In a 200 V class servo motor, each stator tooth is wound with enamelled wire by itself, before the teeth are joined in a ring. We need the insulation between one side of such a coil and everything round it: the earthed tooth, its tip, the yoke, and the coil on the next tooth, which may belong to another phase. The tooth is 16 mm wide and 44 long. Measured from the motor's axis along the tooth, the slot runs from 56.5 to 72 mm, with corners of 0.5 mm radius. The tip overhangs the flank by 4.25 mm. The slot's middle plane leaves the motor's axis at 15° to the tooth. Plastic caps 4 mm thick cover the tooth's ends. The winding is kept below 130 °C. Every motor takes 24, or 192,000 a year.

One strip of film can do all four jobs if it is creased. Polyester, 0.25 mm thick, insulates well, folds without cracking, suits the 130 °C limit and leaves most of the slot to copper. It is cut on a steel-rule die and creased hot over a form, which is cheap at 192,000 a year.

From the flank's foot, one leg runs 6.4 mm along the tip and past its edge. The film then climbs the flank, follows the yoke, and returns along the slot's middle as a flap. The flap stays open for winding and is closed afterwards.

It lies 0.1 mm short of the middle plane, so neighbouring liners don't collide, and two films, 0.5 mm in all, part the coils. The creases match the slot's 0.5 mm corners. The strip is 49 mm long: it stands 2.5 mm out at each end and overlaps the caps, so no steel edge is bare beside the coil.

The part in CadQuery (millimetres):

```python
"""Slot liner. Creased film that wraps one side of a coil. Its flap is held open for winding, and then parts the coil from its neighbour. z = 0 is its middle."""

import math
import cadquery as cq

SHEET = 0.5
LAYERS = 88
TEETH = 12
TOOTH_W = 16
SLOT_FROM = 56.5
SLOT_TO = 72
SLOT_CORNER_R = 0.5
LINER_T, LINER_OVER, LINER_LEG, FLAP_GAP = 0.25, 2.5, 6.4, 0.1
STACK = SHEET * LAYERS


def slope(length, angle):
    return length * math.tan(math.radians(angle))


def liner_corners(out=0):
    """The film's middle line, moved out by a distance: along the tooth's tip, flank and yoke, and back beside the middle of the slot. The flank's foot is the origin."""
    half, inset = 180 / TEETH, LINER_T / 2
    cos, sin = math.cos(math.radians(half)), math.sin(math.radians(half))
    beside = TOOTH_W / 2 + (FLAP_GAP + inset) / cos
    low, top = inset - out, SLOT_TO - inset + out
    crease = (slope(top, half) - beside + out / cos, top - SLOT_FROM)
    end = (slope(SLOT_FROM - LINER_T, half) - beside + out * cos, -LINER_T - out * sin)
    return [(LINER_LEG, low), (low, low), (low, top - SLOT_FROM), crease, end]


outside, inside = liner_corners(LINER_T / 2), liner_corners(-LINER_T / 2)
length = STACK + 2 * LINER_OVER

liner = (
    cq.Workplane("XY")
    .workplane(offset=-length / 2)
    .polyline(outside + inside[::-1])
    .close()
    .extrude(length)
)
for corners, radius in ((outside, SLOT_CORNER_R), (inside, SLOT_CORNER_R - LINER_T)):
    for x, y in corners[1:4]:
        liner = liner.edges("|Z").edges(cq.selectors.NearestToPointSelector((x, y, 0))).fillet(radius)

result = liner
```
